- What it does: lets the user lift a dust bin straight up out of a robot, then folds flat under the robot's lid.
- Datum: the handle's pivot axis, midway between two lugs on the bin's cover.
- Lugs: inner faces at x ±42.3, each 3 thick, with 2.15 holes. Two grooved pins 2 x 8 join the parts.
- The cover's top is 2.6 below the axis; the shut lid is 2.6 above it.
- Ribs under the lid leave free x ±49 and from 49 ahead of the axis to 7 behind it.
- The handle may be laid down to either side while the bin is out, and must not rattle flat on the cover.
- Pull: 20 N to free the bin's catches, perhaps with one finger in the middle.
- Dusty, wiped with a damp cloth. 150,000 a year.

Only 5.2 mm separates the cover from the lid, so the handle is a flat bail 3 mm thick, with 4.8 mm bosses at the pivots. ABS is tough enough and moulds cleanly, parted through the middle of the thickness.

The legs stand 84 mm apart outside, and the bar's outer edge is 45 mm from the axis. That leaves an opening of 76 x 39 mm for the fingers and stays clear of the lid's ribs. The bar is 6 mm deep in the direction of pull. With all 20 N at its middle, 20 x 76 / 4 = 380 N mm on a 3 x 6 mm section gives 21 MPa, about half of what ABS bears.

The pins are pressed into 1.98 mm holes in the legs and turn in the lugs; two slides draw these holes. A small stud on each face of the bar is 2.6 mm high from the mid-plane. It rests on the cover whichever way the handle lies.

The model, in build123d:

```python
"""Bin handle."""

import functools
import math
from build123d import *

SIDES = (1, -1)  # the bar's upper face, then its lower
SHELL = 2.2  # thickness of the bin's cover
RIB_DRAFT = 0.6
PIN = (2, 12, 1)  # only the diameter, 2, is used here; the handle's pins are 8 long
BIN_Z = (28, 13, 31.5, 47.1)  # undersides of the front, the deep part and the rear; rim
HANDLE = dict(y=25, z=51.9, x=42, reach=45, r=2.4)


def all_round(half):
    """The corners of a symmetric outline from those of its +x half."""
    return [*half, *[(-p[0], *p[1:]) for p in half[::-1]]]


def plan(*corners):
    """An outline through corners (x, y) or (x, y, radius)."""
    with BuildSketch() as sketch:
        Polygon(*[c[:2] for c in corners], align=None)
        for x, y, *radius in corners:
            if radius and radius[0] > 0:
                fillet(sketch.vertices().sort_by_distance((x, y, 0))[0], radius[0])
    return sketch.sketch


def cones(points, d0, d1, z0, z1):
    """An upright cone or cylinder at each point, d0 across at z0 and d1 at z1."""
    shape = Solid.make_cylinder if d0 == d1 else Solid.make_cone
    radii = [d0 / 2] if d0 == d1 else [d0 / 2, d1 / 2]
    return [shape(*radii, abs(z1 - z0), Plane((p[0], p[1], z0), z_dir=(0, 0, z1 - z0))) for p in points]


def taper(z0, z1, angle=RIB_DRAFT):
    return 2 * abs(z1 - z0) * math.tan(math.radians(angle))


def posts(points, d, z0, z1):
    """Drafted bosses that stand on z0 and are d across at their tip, z1."""
    return cones(points, d + taper(z0, z1), d, z0, z1)


def rod(d, start, end):
    way = Vector(end) - Vector(start)
    return Solid.make_cylinder(d / 2, way.length, Plane(start, z_dir=way))


def flipped(solid, about=Plane.YZ):
    return solid.mirror(about)


def twins(*solids):
    """Each solid and its mirror image across the middle."""
    return [*solids, *map(flipped, solids)]


BIN_TOP = BIN_Z[3] + SHELL


@functools.cache
def make_bin_handle():
    x, reach, r = HANDLE["x"], HANDLE["reach"], HANDLE["r"]
    bail = plan(*all_round([(x - 4, -reach + 6, 8), (x - 4, 0), (x, 0), (x, -reach, 12)]))
    with BuildPart() as handle:
        extrude(bail, 1.5, both=True)
        add([*twins(rod(2 * r, (x - 4, 0, 0), (x, 0, 0))), *[c for s in SIDES for c in posts([(0, 3 - reach)], 3, 0, s * (HANDLE["z"] - BIN_TOP))]])
        add(rod(PIN[0] - 0.02, (-x - 1, 0, 0), (x + 1, 0, 0)), mode=Mode.SUBTRACT)
    return handle.part


result = make_bin_handle()
```
